Needed: 240 a year of the part that carries a quadcopter's motor on top of an open ring at the arm's end. About the motor's axis, the ring has a 68 mm bore, an 85 mm outside diameter and four M3 threads 38 mm out, at 45° to the arm; the motor's foot has four M4 threads, 6 mm deep, 17.5 mm out on the same diagonals, and takes M4 x 8 screws from below. Air and three 3.4 mm wires enter the motor through vents between 22.5 and 30.5 mm out, centred along and across the arm, and the motor lifts with 78 N and twists with 2 N m.

The part has to bridge from the motor's small foot to the wide ring without closing the vents. A flat disc of 6061-T6, 85 mm across like the ring, can be routed from sheet.

Four curved windows, 12 mm wide and centred 28 mm out, lie under the motor's vents and let air and wires through. Between them four spokes remain, each 10.8 mm wide at the narrowest, and they lie on the diagonals where both sets of screws are. The load so runs straight from screw to screw.

At 2.5 mm thick, a spoke with a quarter of the thrust over the full 20.5 mm between screws sees about 36 MPa. The same thickness lets an M4 x 8 screw reach 5.5 mm into the 6 mm foot. A 14 mm hole opens the centre.

CAD program (build123d, mm):

```python
"""Motor plate."""

import math
from build123d import *

CLEAR = {2.5: 2.9, 3: 3.4, 4: 4.5, 5: 5.5}  # clearance holes
PLATE_T = 2.5
MOUNT_D = 85
MOUNT_SCREW_R = 38
PLATE_WINDOW_R, PLATE_WINDOW_W, PLATE_WINDOW_ARC = 28, 12, 42
PLATE_BORE = 14
MOTOR_SCREW_R = 17.5


def circle_of(radius, count, start=0):
    return [(radius * math.cos(a), radius * math.sin(a)) for a in (math.radians(start + 360 * k / count) for k in range(count))]


MOUNT_HOLES = circle_of(MOUNT_SCREW_R, 4, 45)
MOTOR_HOLES = circle_of(MOTOR_SCREW_R, 4, 45)

with BuildPart() as plate:
    with BuildSketch():
        Circle(MOUNT_D / 2)
        for k in range(4):
            with BuildLine(mode=Mode.PRIVATE) as middle:
                CenterArc((0, 0), PLATE_WINDOW_R, 90 * k - PLATE_WINDOW_ARC / 2, PLATE_WINDOW_ARC)
            SlotArc(middle.edges()[0], PLATE_WINDOW_W, mode=Mode.SUBTRACT)
    extrude(amount=PLATE_T)
    Hole(PLATE_BORE / 2)
    with Locations(*MOTOR_HOLES):
        Hole(CLEAR[4] / 2)
    with Locations(*MOUNT_HOLES):
        Hole(CLEAR[3] / 2)

result = plate.part
```
